The last gear of a 1.97 N m servo, with the shaft that carries the horn; 100,000 a year. z = 0 is the lower bearing's underside.
- Lower bearing, 12 mm outside, z = 0 to 3: its outer ring turns with the part, its inner ring stands still.
- A sprung sensor tab, 3 x 1.58 mm, comes up through it to z = 4.9 and must follow without play.
- Pinion: 10 teeth, module 0.5, 20 degrees, shift 0.5, 10.65 mm away, z = 1.9 to 7.6; ratio 3.1.
- Another wheel passes 3.47 mm from the axis, z = 7.6 to 10.
- Upper bearing, 6 mm bore, z = 10.5 to 13; a 6 x 1 O-ring above it.
- Horn above z = 15.25: 25-tooth spline, 5.9 mm, M3 x 6 screw, 79 N sideways.
- A 2.5 x 6 mm pin, 3 mm proud of the gear at radius 5.6, opposite the pinion at mid-travel, meets stops at ±95 degrees.

Gear, journal and spline are one piece of brass, so no joint has to carry 1.97 N m. It is turned from bar, then broached and hobbed.

The wheel has 31 teeth, shifted by 0.4, on a 5.3 mm face for a tooth load of 1972 / 8.05 = 245 N. Below it a 14.2 mm hub lengthens the lower bearing's 12.01 mm recess, a sliding fit. A 0.3 mm relief clears the standing inner ring. The slot above is 1.5 mm wide, so the 1.58 mm tab springs into it.

Between the bearings the shaft is 6.6 mm, which clears the passing wheel by 0.17 mm; the journal is 5.99 mm. The weakest section is the undercut below the spline, 5.2 mm outside and 3 mm inside: 1972 / 24.6 = 80 MPa in shear.

Only 0.47 mm of brass is left between the stop pin's hole and the tooth roots. The hole lies opposite the pinion, under teeth that never mesh within ±95 degrees.

The model, in build123d:

```python
"""Output gear. Wheel, journal and horn spline in one piece; z = 0 is the underside of the hub round the lower bearing.

The levels from DECK_BOTTOM to SHAFT_TOP count from a seam of the case, at z = 0.8; taking off OUTPUT_Z brings them to this zero.
"""

import functools
import math
from collections import namedtuple
from build123d import *

Gear = namedtuple("Gear", "module teeth shift tip thinning", defaults=[0.02])
PRESSURE_ANGLE = 20
OUTPUT_WHEEL = Gear(0.5, 31, 0.4, 16.85, 0.01)


def involute(angle):
    return math.tan(angle) - angle


def root_d(gear):
    return gear.module * (gear.teeth - 2.5 + 2 * gear.shift)


LEAD_IN = 0.3
GEAR_GAP = 0.4  # between gears that pass over each other: twice their end play
BUSH_FLANGE_T = 0.3
DECK_BOTTOM, DECK_T = -4, 1.5
DECK_FLOOR = DECK_BOTTOM + DECK_T
WHEEL_1_T, BRIM_T, WHEEL_3_T, OUTPUT_FACE = 1, 1.5, 2.4, 5.3
GEAR_1_Z = DECK_FLOOR + BUSH_FLANGE_T
WHEEL_2_Z = OUTPUT_Z = GEAR_1_Z + WHEEL_1_T + GEAR_GAP
PINION_3_Z = WHEEL_2_Z + BRIM_T + GEAR_GAP
WHEEL_3_Z = PINION_3_Z + OUTPUT_FACE + GEAR_GAP
STUB_PROUD = 0.1  # the pinion's end stands so far out of the wheel that passes the shaft
GEAR_TOP = WHEEL_3_Z + WHEEL_3_T + STUB_PROUD
Bearing = namedtuple("Bearing", "bore outside width")
UPPER_BEARING, LOWER_BEARING = Bearing(6, 10, 2.5), Bearing(6, 12, 3)  # open MR106 and MR126
BEARING_SLIDE = 0.01
UPPER_BEARING_Z = GEAR_TOP + GEAR_GAP
SHAFT_SHOULDER_D, SHAFT_END_PLAY, OUTPUT_HUB_D = 6.6, 0.15, 14.2
SHAFT_TOP, SPLINE_L, SPLINE_CHAMFER = 18.6, 4.3, 0.4
SPLINE_TEETH, SPLINE_D, SPLINE_ROOT_D = 25, 5.9, 5.3  # the 25T servo horn spline, with 90 degree vees
UNDERCUT_D, UNDERCUT_W = 5.2, 0.6  # where the spline's broaches drop their chips
HORN_THREAD, HORN_PITCH, HORN_DEPTH, HORN_DRILL_DEPTH, HORN_SINK_D = 3, 0.5, 6, 7.5, 3.7  # M3 x 6 horn screw
RELIEF_D, RELIEF_H = 10.5, 0.3  # clears the lower bearing's inner ring and cage
SLOT_L, SLOT_W, SLOT_H = 4.4, 1.5, 1.8  # drives the potentiometer
STOP_RADIUS = 5.6
STOP_PIN_D = 2.5
STOP_PIN_SINK = 3
STOP_HOLE_SPARE = 0.3  # the pin is pressed in to its height, and its hole takes up its length's tolerance
UP = (Align.CENTER, Align.CENTER, Align.MIN)
DOWN = (Align.CENTER, Align.CENTER, Align.MAX)


def level(z):
    return Plane.XY.offset(z)


def polar(radius, degrees):
    return radius * math.cos(math.radians(degrees)), radius * math.sin(math.radians(degrees))


def tan(degrees):
    return math.tan(math.radians(degrees))


def half_tooth(gear, radius):
    """Half the angle that an involute tooth takes up at this radius, in degrees."""
    pressure, pitch_r = math.radians(PRESSURE_ANGLE), gear.module * gear.teeth / 2
    there = math.acos(min(pitch_r * math.cos(pressure) / radius, 1))
    thickness = gear.module * (math.pi / 2 + 2 * gear.shift * math.tan(pressure)) - gear.thinning
    return math.degrees(thickness / (2 * pitch_r) + involute(pressure) - involute(there))


@functools.cache
def teeth(gear, root_play=0):
    """The outline of a spur gear, with a tooth on +x."""
    tip, root = gear.tip / 2, (root_d(gear) + root_play) / 2
    start = max(gear.module * gear.teeth / 2 * math.cos(math.radians(PRESSURE_ANGLE)), root)
    flank = [(r, half_tooth(gear, r)) for r in (start, (start + tip) / 2, tip)]
    left, right = ([polar(r, side * a) for r, a in flank] for side in (1, -1))
    with BuildSketch(mode=Mode.PRIVATE) as tooth:
        with BuildLine():
            Polyline(left[0], (0, 0), right[0])
            ThreePointArc(*right)
            ThreePointArc(right[2], (tip, 0), left[2])
            ThreePointArc(*left)
        make_face()
    with BuildSketch(mode=Mode.PRIVATE) as outline:
        Circle(root)
        with PolarLocations(0, gear.teeth):
            add(tooth.sketch)
    return outline.sketch


OUTPUT_H, OUTPUT_HUB_H = SHAFT_TOP - OUTPUT_Z, PINION_3_Z - OUTPUT_Z
OUTPUT_WHEEL_TOP = OUTPUT_HUB_H + OUTPUT_FACE
SHOULDER_TOP = UPPER_BEARING_Z - SHAFT_END_PLAY - OUTPUT_Z
SHAFT_D, OUTPUT_SEAT_D = UPPER_BEARING.bore - BEARING_SLIDE, LOWER_BEARING.outside + BEARING_SLIDE
SLOT_Z = LOWER_BEARING.width + RELIEF_H

journal, spline, seat, neck = SHAFT_D / 2, SPLINE_D / 2, OUTPUT_SEAT_D / 2, UNDERCUT_D / 2
foot = OUTPUT_H - SPLINE_L
undercut, core = foot - UNDERCUT_W, (HORN_THREAD - HORN_PITCH) / 2
with BuildPart() as gear:
    with BuildSketch(Plane.XZ):  # the cone under the spline leads bearing and shaft ring onto the journal
        Polygon((0, 0), (SHAFT_SHOULDER_D / 2, 0), (SHAFT_SHOULDER_D / 2, SHOULDER_TOP), (journal, SHOULDER_TOP),
                (journal, undercut - journal + neck), (neck, undercut), (neck, foot), (spline, foot),
                (spline, OUTPUT_H - SPLINE_CHAMFER), (spline - SPLINE_CHAMFER, OUTPUT_H), (0, OUTPUT_H), align=None)
    revolve(axis=Axis.Z)
    with BuildSketch(level(foot)):
        with PolarLocations(SPLINE_ROOT_D / 2, SPLINE_TEETH):
            Polygon((0, 0), (SPLINE_CHAMFER, -SPLINE_CHAMFER), (SPLINE_CHAMFER, SPLINE_CHAMFER), align=None)
    extrude(amount=SPLINE_L, mode=Mode.SUBTRACT)
    Cylinder(OUTPUT_HUB_D / 2, OUTPUT_HUB_H, align=UP)
    with BuildSketch(level(OUTPUT_HUB_H)):
        add(teeth(OUTPUT_WHEEL))
    extrude(amount=OUTPUT_FACE)
    with BuildSketch(Plane.XZ):  # seat of the lower bearing
        Polygon((0, 0), (seat + LEAD_IN, 0), (seat, LEAD_IN), (seat, LOWER_BEARING.width), (RELIEF_D / 2, LOWER_BEARING.width),
                (RELIEF_D / 2, SLOT_Z), (0, SLOT_Z), align=None)
    revolve(axis=Axis.Z, mode=Mode.SUBTRACT)
    with BuildSketch(level(SLOT_Z)):
        SlotOverall(SLOT_L, SLOT_W)
    extrude(amount=SLOT_H, mode=Mode.SUBTRACT)
    with Locations((-STOP_RADIUS, 0, OUTPUT_WHEEL_TOP)):
        Hole(STOP_PIN_D / 2, STOP_PIN_SINK + STOP_HOLE_SPARE)
    with Locations((0, 0, OUTPUT_H)):
        CounterSinkHole(HORN_THREAD / 2, HORN_SINK_D / 2, HORN_DEPTH, 90)
        Hole(core, HORN_DRILL_DEPTH)
    with Locations((0, 0, OUTPUT_H - HORN_DRILL_DEPTH)):  # the drill's point
        Cone(0, core, core * tan(20), align=DOWN, mode=Mode.SUBTRACT)

result = gear.part
```
